The upper shell of a small autonomous boat, one a year, closes the hulls against rain and spray, stands in full sun and carries the sensors. From the stern datum and the joint's face, the lower shell's flange is 756 mm wide and reaches 1,480 mm forward, with a notch between two stern tips that ends at 310 mm, and nine M4 screws clamp the joint 15 mm outside the wall line. The joint's face is the underside of the upper shell's flange; the lower flange lies 4 mm below it, held off by spacers at the screws, and a foam strip, 6 mm thick when free, seals the gap. A tray of 380 x 450 mm, centred at 738 mm, must lift out through the top under a flat lid held by four latches that pull 60 N each; a 0.83 kg lidar, 103 mm across, stands at 1,150 mm with its base 160 mm up on a 3 mm seat, a camera sits on the nose, and antenna, stop button and cable glands need a flat place that can be reached from astern.

The deck is wide, shallow and one-off, so it is thermoformed from ASA, which keeps its strength in sunlight, to a mean wall of 2.5 mm. It is then routed and drilled.

Forming asks for sloping walls and soft edges. The steepest wall stands at 80 degrees, which leaves 10 degrees of draft, and the foot is rounded at 6 mm. A 22 mm flange follows the lower shell and takes the nine screws.

The middle is flat at 80 mm, with an opening of 400 x 490 mm that passes the tray. The sides fall away at 41 degrees, where the latches sit and pull the lid down and outward.

A pyramid lifts the lidar's seat to 157 mm; its sloping faces stiffen the sheet under the sensor and shed water. Aft, a 23 degree ramp gives antenna, button and glands one flat face that drains into the notch.

The model, in CadQuery:

```python
"""Deck."""

import math
import cadquery as cq

SIDES = (1, -1)  # port, starboard
FAR = 2000
CLEAR = {2: 2.4, 3: 3.4, 4: 4.5, 5: 5.5, 6: 6.6}  # clearance holes for screws


def sin(angle):
    return math.sin(math.radians(angle))


def cos(angle):
    return math.cos(math.radians(angle))


def tan(angle):
    return math.tan(math.radians(angle))


def facet(point, slope, facing):
    """A plane through point that falls by slope toward the heading `facing` (0 is the bow, 90 port). Its x runs uphill."""
    return cq.Plane(point,
                    (-cos(slope) * cos(facing), -cos(slope) * sin(facing), sin(slope)),
                    (sin(slope) * cos(facing), sin(slope) * sin(facing), cos(slope)))


SKIN = 2.5
FLANGE = 22
STERN, STEM, BOW = (-10, 300), (1206, 292), (1458, 0)  # the deck line's corners without their rounding; STEM is that of a side hull, under the deck
BODY_AFT, BODY_FORE = 290, 940  # the parallel middle body
SIDE_OUT, SIDE_IN = 356, 238
TIP_R = 15
NOTCH = 332
SEAM_SCREW_OUT = 15  # from the deck line to the flange screws
SEAM_SCREW_X = {"inner": 215, "quarter": 200, "waist": 785, "bow": 1394}
DECK_TOP = 80
KNUCKLE, KNUCKLE_R = (347, 22), 30
SHOULDER, INNER_WALL, RAMP = 41, 80, 23  # slopes
CROWN_R, EDGE_R, VALLEY_R, FOOT_R = 20, 14, 14, 6
LEDGE_R, CHEEK_R, RIDGE_R = 40, 120, 400
RIDGE_TIP, RIDGE_TOP, RIDGE_RISE, RIDGE_SINK = 10, 70, 3.5, 24  # the side decks taper to a point under the flange
LEDGE, LEDGE_SLOPE, NOSE_TOP = 101, 3, 97
CHEEK = ((900, -167), 530, 70)  # the round ends of the side decks: centre, radius at the foot, slope
PROW = ((1038, -138), 440, 62)
LAP, LAP_R, LAP_PROUD = ((50.5, 3), (56.5, 84)), 8, 0.4  # a low bead up each side of the prow: heading and height of each end
NOSE_FOOT, NOSE_SLOPE = 1448, 60
LIDAR_X, PYRAMID_TOP, PYRAMID_HALF = 1150, 157, 56
PYRAMID_AFT, PYRAMID_FORE, PYRAMID_SIDE, PYRAMID_R = 32, 23, 26, 30  # three slopes, and the rounding between them
HATCH_X, HATCH_OPENING, HATCH_CORNER = 745, (400, 490), 12  # opening
PYRAMID_FOOT = LIDAR_X - PYRAMID_HALF - (PYRAMID_TOP - DECK_TOP) / tan(PYRAMID_AFT)


def ramp_at(x, y):
    return facet((x, y, SKIN + (x - NOTCH) * tan(RAMP)), RAMP, 180)


def pyramid_aft_at(x, y):
    return facet((x, y, PYRAMID_TOP - (LIDAR_X - PYRAMID_HALF - x) * tan(PYRAMID_AFT)), PYRAMID_AFT, 180)


def shoulder_at(x, side, z):
    return facet((x, side * (KNUCKLE[0] - (z - KNUCKLE[1]) / tan(SHOULDER)), z), SHOULDER, side * 90)


def nose_at(z):
    return facet((NOSE_FOOT - z / tan(NOSE_SLOPE), 0, z), NOSE_SLOPE, 0)


def on_arc(start, end, x, out):
    """The place at x on the arc that leaves start along the boat and reaches end, moved out from it."""
    radius = ((end[0] - start[0]) ** 2 + (end[1] - start[1]) ** 2) / (2 * (start[1] - end[1]))
    grown = radius + out * math.copysign(1, radius)
    return x, start[1] - radius + grown * math.cos(math.asin((x - start[0]) / grown))


SEAM_SCREWS = [(NOTCH - SEAM_SCREW_OUT, 0)] + [
    (x, side * y) for side in SIDES for x, y in (
        on_arc((BODY_AFT, SIDE_IN), STERN, SEAM_SCREW_X["inner"], SEAM_SCREW_OUT),
        on_arc((BODY_AFT, SIDE_OUT), STERN, SEAM_SCREW_X["quarter"], SEAM_SCREW_OUT),
        (SEAM_SCREW_X["waist"], SIDE_OUT + SEAM_SCREW_OUT),
        on_arc((BODY_FORE, SIDE_OUT), BOW, SEAM_SCREW_X["bow"], SEAM_SCREW_OUT))]
LID_T = 3
LID_GAP = 4
SKIRT_GAP = 2
LID_Z = DECK_TOP + LID_GAP
SKIRT_R = 6
LID_HALF = KNUCKLE[0] - (LID_Z - KNUCKLE[1]) / tan(SHOULDER) + SKIRT_GAP / sin(SHOULDER) - SKIRT_R * tan(SHOULDER / 2)
LATCH_X = (662, 851)
LATCH_WIRE = 2.5
BAIL_END = 21
LATCH_SCREWS = (-9, -18)
KEEPER_T = 1.2
KEEPER_R = 1.35
LIDAR_PINS = 88.9
TRIPOD_HOLE = 6.6
ENTRY, ENTRY_HOLE = (1005, 25), 25
GROMMET_HOLE = 18  # it passes a USB plug
VENT_AT = (385, -100)
VENT_THREAD = (16, 1.5, 9)
PUCK_GROMMET, CAMERA_GROMMET_Z, GLANDS_AT, GLAND_PITCH, GLAND_HOLE = (378, 95), 75, (398, -40), 26, 12.2
MAST_FOOT, MAST_RAKE = (458, 120, 78), 4
MAST_HOLE = 36
SOCKET_SCREWS = 38
STOP_AT = (464, -155)
STOP_HOLE = 22.5
KITE_SCREWS_Z = (24, 44)
HOOK = cq.Vector(0, 0, KEEPER_T + KEEPER_R)


def latch_at(x, side):
    """On the shoulder, so that the shut bail lies in the keeper's hook."""
    shoulder = shoulder_at(x, side, KNUCKLE[1])
    hook = shoulder.toLocalCoords(cq.Vector(x, side * LID_HALF, LID_Z + LID_T) + HOOK)
    return cq.Location(shoulder) * cq.Location((hook.x - BAIL_END - (KEEPER_R - LATCH_WIRE / 2), 0, 0))


LATCHES = [latch_at(x, side) for side in SIDES for x in LATCH_X]
LIDAR_PIN_HOLES = [cq.Location((side * LIDAR_PINS / 2 * cos(45), side * LIDAR_PINS / 2 * sin(45), 0)) for side in SIDES]
PYRAMID = cq.Location((LIDAR_X, 0, PYRAMID_TOP))
ENTRY_PLACE = cq.Location(pyramid_aft_at(*ENTRY))
GROMMETS = [cq.Location(ramp_at(*PUCK_GROMMET)), cq.Location(nose_at(CAMERA_GROMMET_Z))]
VENT = cq.Location(ramp_at(*VENT_AT))
GLANDS = [cq.Location(ramp_at(GLANDS_AT[0], GLANDS_AT[1] + side * GLAND_PITCH / 2)) for side in SIDES]
MAST_DROP = ((MAST_FOOT[2] - SKIN - (MAST_FOOT[0] - NOTCH) * tan(RAMP))
             / (cos(MAST_RAKE) - sin(MAST_RAKE) * tan(RAMP)))  # along the mast, from its foot to the ramp
MAST_SEAT = cq.Location(ramp_at(MAST_FOOT[0] - MAST_DROP * sin(MAST_RAKE), MAST_FOOT[1]))
SOCKET_HOLES = [cq.Location((i * SOCKET_SCREWS / 2, j * SOCKET_SCREWS / 2, 0)) for i in SIDES for j in SIDES]
GUARD = cq.Location(ramp_at(*STOP_AT))
KITE_HOLES = [cq.Location(nose_at(z)) for z in KITE_SCREWS_Z]


def deck_holes():
    holes = [(cq.Location((x, y, SKIN)), CLEAR[4]) for x, y in SEAM_SCREWS]
    holes += [(latch * cq.Location((x, 0, 0)), CLEAR[3]) for latch in LATCHES for x in LATCH_SCREWS]
    holes += [(PYRAMID, TRIPOD_HOLE), (ENTRY_PLACE, ENTRY_HOLE), (MAST_SEAT, MAST_HOLE), (GUARD, STOP_HOLE), (VENT, VENT_THREAD[0] + 0.5)]
    holes += [(PYRAMID * pin, CLEAR[4]) for pin in LIDAR_PIN_HOLES] + [(MAST_SEAT * hole, CLEAR[3]) for hole in SOCKET_HOLES]
    holes += [(place, GROMMET_HOLE) for place in GROMMETS] + [(place, GLAND_HOLE) for place in GLANDS] + [(place, CLEAR[3]) for place in KITE_HOLES]
    return holes


def deck_plan(grow):
    """The deck line, where the walls meet the flange, moved out by grow."""
    inner_x, inner_y = on_arc((BODY_AFT, SIDE_IN), STERN, BODY_AFT / 2, 0)
    quarter_x, quarter_y = on_arc((BODY_AFT, SIDE_OUT), STERN, BODY_AFT / 2, 0)
    bow_x, bow_y = on_arc((BODY_FORE, SIDE_OUT), BOW, (BODY_FORE + BOW[0]) / 2, 0)
    plan = (
        cq.Workplane()
        .moveTo(NOTCH, SIDE_IN)
        .lineTo(BODY_AFT, SIDE_IN)
        .threePointArc((inner_x, inner_y), STERN)
        .threePointArc((quarter_x, quarter_y), (BODY_AFT, SIDE_OUT))
        .lineTo(BODY_FORE, SIDE_OUT)
        .threePointArc((bow_x, bow_y), BOW)
        .threePointArc((bow_x, -bow_y), (BODY_FORE, -SIDE_OUT))
        .lineTo(BODY_AFT, -SIDE_OUT)
        .threePointArc((quarter_x, -quarter_y), (STERN[0], -STERN[1]))
        .threePointArc((inner_x, -inner_y), (BODY_AFT, -SIDE_IN))
        .lineTo(NOTCH, -SIDE_IN)
        .close()
        .val()
    )
    for x, radius in ((STERN[0], TIP_R), (NOTCH, FLANGE + VALLEY_R)):
        plan = plan.fillet2D(radius, [corner for corner in plan.Vertices() if abs(corner.X - x) < 0.1])
    return cq.Workplane().add(plan.offset2D(grow)[0]).toPending()


def slab_edges(body):
    """The edges along which bodies stand on a slab."""
    faces = sorted(body.faces().vals(), key=lambda face: face.Area())
    return [edge for face in faces[-2:] for wire in face.innerWires() for edge in wire.Edges()]


def outline(workplane, corners, wall=0):
    """A polygon of corners (u, v) or (u, v, radius) on a workplane, moved in by wall."""
    wire = cq.Wire.makePolygon([cq.Vector(corner[0], corner[1], 0) for corner in corners], close=True)
    for u, v, radius in (corner for corner in corners if len(corner) > 2):
        nearest = min(wire.Vertices(), key=lambda vertex: math.hypot(vertex.X - u, vertex.Y - v))
        wire = wire.fillet2D(radius, [nearest])
    if wall:
        wire = wire.offset2D(-wall, "intersection")[0]
    return workplane.add(wire.moved(cq.Location(workplane.plane))).toPending()


def both_sides(half):
    return half + [(-y, *rest) for y, *rest in reversed(half) if y]


def creases(body):
    """The edges at which two faces meet at an angle, clear of the body's foot and its after end."""
    found = []
    solid = body.val()
    for edge in solid.Edges():
        middle = edge.positionAt(0.5)
        if middle.z <= SKIN + 0.1 - RIDGE_SINK or middle.x <= BODY_AFT + 0.1:
            continue
        normals = [face.normalAt(middle) for face in edge.ancestors(solid, "Face").Faces()]
        if len(normals) == 2 and math.degrees(normals[0].getAngle(normals[1])) > 3:
            found.append(edge)
    return found


def wall_y(z):
    """Half-breadths of the deck's shoulder and of the notch's wall at a height."""
    return KNUCKLE[0] - (z - KNUCKLE[1]) / tan(SHOULDER), SIDE_IN + z / tan(INNER_WALL)


DECK_SIDE = [(SIDE_OUT + RIDGE_SINK * (SIDE_OUT - KNUCKLE[0]) / KNUCKLE[1], -RIDGE_SINK), (*KNUCKLE, KNUCKLE_R)]


def side_deck(wall):
    """The tapering top of a side hull, aft of the middle body."""
    sections, run, whole = [], BODY_AFT - RIDGE_TIP, RIDGE_TOP + RIDGE_SINK
    fall = RIDGE_TOP + SKIN - run * tan(RIDGE_RISE)
    for k in range(7):
        aft = 1 - k / 6
        size = 1 - aft ** 2 * (RIDGE_TOP + SKIN) / whole
        top = (whole - aft * run * tan(RIDGE_RISE) - aft ** 2 * fall) / size - RIDGE_SINK
        crown = CROWN_R * size ** -0.3
        corners = DECK_SIDE + [(y, top, crown) for y in wall_y(top)] + [(wall_y(-RIDGE_SINK)[1], -RIDGE_SINK)]
        shrunk = [(STERN[1] + (y - STERN[1]) * size, (z + RIDGE_SINK) * size - RIDGE_SINK, *(r * size for r in rest)) for y, z, *rest in corners]
        station = cq.Workplane("YZ", origin=(BODY_AFT - aft * run, 0, 0))
        sections.append(outline(station, shrunk, wall * math.hypot(1, 1.7 * aft * fall / run)).val())
    return cq.Workplane(obj=cq.Solid.makeLoft(sections))


def cone_pair(cone, wall):
    """What lies inside a cone and inside its mirror image."""
    (x, y), radius, slope = cone
    foot = radius + 2 * RIDGE_SINK / tan(slope) - wall / sin(slope)
    height = PYRAMID_TOP + 3 * RIDGE_SINK
    whole = cq.Workplane(obj=cq.Solid.makeCone(foot, foot - height / tan(slope), height)).rotate((0, 0, 0), (0, 0, 1), 180)
    port, starboard = (whole.translate((x, side * y, -2 * RIDGE_SINK)) for side in SIDES)
    return port.intersect(starboard)


def over(plane, wall):
    """All that lies over a plane moved in by wall."""
    return cq.Workplane(plane).workplane(offset=-wall).box(2 * FAR, 2 * FAR, 2 * FAR, centered=(True, True, False))


def uprights(bow):
    """The creases that run up the bow from foot to top."""
    return [edge for edge in creases(bow) if edge.positionAt(0.5).x > LIDAR_X and edge.BoundingBox().zlen > PYRAMID_TOP]


def bow_faces(wall):
    """All that lies within the steep faces round the bow: cheeks, prow and the flat nose."""
    bow = (
        cq.Workplane(origin=(CHEEK[0][0] - FAR / 2, 0, 0))
        .box(FAR, FAR, FAR)
        .union(cone_pair(CHEEK, wall))
        .union(cone_pair(PROW, wall))
        .cut(over(nose_at(0), wall))
    )
    bow = bow.newObject([edge for edge in uprights(bow) if edge.positionAt(0.5).x < STEM[0] + 100]).fillet(CHEEK_R + wall)
    return bow.newObject(uprights(bow)).fillet(PYRAMID_R - wall)


def stern_notch(wall):
    """What is missing over the ramp, between the side decks."""
    ramp = ramp_at(NOTCH, 0)
    return (
        outline(cq.Workplane("YZ", origin=(BODY_AFT - 100, 0, 0)), both_sides([(wall_y(z)[1], z) for z in (-100, 130)]), -wall)
        .extrude(500)
        .intersect(over(ramp, wall))
        .faces(cq.selectors.ParallelDirSelector(ramp.zDir))
        .edges()
        .filter(lambda edge: abs(edge.Center().y) > 1)
        .fillet(VALLEY_R + wall)
    )


def lap_seam(wall):
    """A low bead that runs slantwise up the port side of the prow."""
    (x, y), radius, slope = PROW
    (low_heading, low), (high_heading, high) = LAP
    points = []
    for share in (0, 0.5, 1):
        heading, z = low_heading + share * (high_heading - low_heading), low + share * (high - low)
        reach = radius - z / tan(slope) - (LAP_R - LAP_PROUD) / sin(slope)
        points.append(cq.Vector(x + reach * cos(heading), y + reach * sin(heading), z))
    path = cq.Edge.makeThreePointArc(*points)
    along = path.tangentAt(0)
    return cq.Workplane(cq.Plane(points[0], along.cross(cq.Vector(0, 0, 1)), along)).circle(LAP_R - wall).sweep(path)


def deck_body(wall):
    """The deck as a solid on a slab. With wall, the room inside."""
    ledge = wall_y(LEDGE)[0]
    peak = PYRAMID_TOP + PYRAMID_HALF * tan(PYRAMID_SIDE)
    foot = (peak - LEDGE - ledge * tan(LEDGE_SLOPE)) / (tan(PYRAMID_SIDE) - tan(LEDGE_SLOPE))
    across = DECK_SIDE + [(ledge, LEDGE, LEDGE_R), (foot, peak - foot * tan(PYRAMID_SIDE), PYRAMID_R), (0, peak)]
    along = [(0, -100), (0, RIDGE_TOP - BODY_AFT * tan(RIDGE_RISE)),
             (BODY_AFT + (DECK_TOP - RIDGE_TOP) / tan(RIDGE_RISE), DECK_TOP, RIDGE_R),
             (PYRAMID_FOOT, DECK_TOP, PYRAMID_R),
             (LIDAR_X - PYRAMID_HALF, PYRAMID_TOP, PYRAMID_R), (LIDAR_X + PYRAMID_HALF, PYRAMID_TOP, PYRAMID_R),
             (LIDAR_X + PYRAMID_HALF + (PYRAMID_TOP - NOSE_TOP) / tan(PYRAMID_FORE), NOSE_TOP, PYRAMID_R), (FAR, NOSE_TOP), (FAR, -100)]
    body = outline(cq.Workplane("YZ", origin=(BODY_AFT, 0, 0)), both_sides(across), wall).extrude(BOW[0] + 80 - BODY_AFT)
    body = body.intersect(outline(cq.Workplane("XZ"), along, wall).extrude(FAR, both=True))
    body = body.newObject([edge for edge in creases(body) if edge.positionAt(0.5).x < BOW[0] + 70]).fillet(CROWN_R - wall)
    body = body.cut(stern_notch(wall))
    body = body.newObject([edge for edge in creases(body) if edge.positionAt(0.5).x < HATCH_X]).fillet(CROWN_R - wall)
    body = body.intersect(bow_faces(wall))
    body = body.newObject(creases(body)).fillet(EDGE_R - wall)
    body = body.union(side_deck(wall).mirror("XZ", union=True))
    body = body.union(cq.Workplane(origin=(BOW[0] / 2, 0, SKIN - wall - RIDGE_SINK)).box(FAR, FAR, 2 * RIDGE_SINK))
    body = body.newObject(slab_edges(body)).fillet(FOOT_R + wall)
    return body.union(lap_seam(wall).mirror("XZ", union=True))


hatch_opening = (
    cq.Workplane(origin=(HATCH_X, 0, DECK_TOP))
    .box(*HATCH_OPENING, 4 * SKIN)
    .edges("|Z")
    .fillet(HATCH_CORNER)
)

deck = (
    deck_plan(FLANGE)
    .extrude(PYRAMID_TOP + 2)
    .translate((0, 0, -1))
    .intersect(deck_body(0))
    .cut(deck_body(SKIN))
    .cut(hatch_opening)
)
for place, d in deck_holes():
    deck = deck.cut(cq.Workplane(cq.Plane(place)).cylinder(4 * SKIN, d / 2))

result = deck
```
